- Job: a plain bearing on which a yacht's steering wheel turns freely and slides up to 8 mm when it is uncoupled.
- Inside it: a polished 316 journal, Ø46.9 h8.
- Around it: a groove Ø53 H8, 5.2 mm wide, in a stainless sleeve of Ø47.6 bore. A second such groove, 42 mm further along, holds a ring of its own, and the two keep the sleeve from tilting onto the journal. The bearing has to get in through that bore, without tools if possible.
- The steel sleeve must never touch the journal.
- Load: up to 450 N across the axis, when the helmsman pulls on the rim. Speed is that of a hand-turned wheel.
- Salt water, waterproof grease, -20 to 60 °C.
- 600 a year, with no money for a mould.

Getting a Ø53 ring through a Ø47.6 bore decides the shape. The ring is split by a 3 mm slit and wound in with its ends overlapped, then springs out into the groove. At 3 mm thick it bends by about 1.5 x (1/22.3 - 1/25) = 0.7% of strain, which acetal recovers from.

Acetal also slides on wet stainless steel and can't corrode. The slit leaves room for heat: from 20 to 60 °C the ring grows about 0.6 mm more in circumference than the steel round it.

The bore is Ø47, for 0.1 mm of play on the journal, and stands 0.3 mm inside the sleeve all round, so the metals stay apart. The width of 5 leaves 0.2 mm in the groove. With the whole load on one ring, pressure is 450 / (47 x 5) = 1.9 MPa, which is low for acetal.

Each ring is turned from tube, parted off and slit. Both outer edges and one bore edge are broken by 0.5 mm.

The part in CadQuery (millimetres):

```python
"""Bearing ring."""

import cadquery as cq

EDGE = 0.5
JOURNAL_D = 47
BEARING_D, BEARING_W, BEARING_SLIT = 53, 5, 3

ring = (
    cq.Workplane("XY")
    .circle(BEARING_D / 2)
    .circle(JOURNAL_D / 2)
    .extrude(BEARING_W)
    .faces(">Z").edges().chamfer(EDGE)
    .faces("<Z").edges(cq.selectors.RadiusNthSelector(-1)).chamfer(EDGE)
)

slit = cq.Workplane("XY", origin=(0, BEARING_D / 2, 0)).box(
    BEARING_SLIT, BEARING_D / 2, BEARING_W, centered=(True, True, False)
)

result = ring.cut(slit)
```
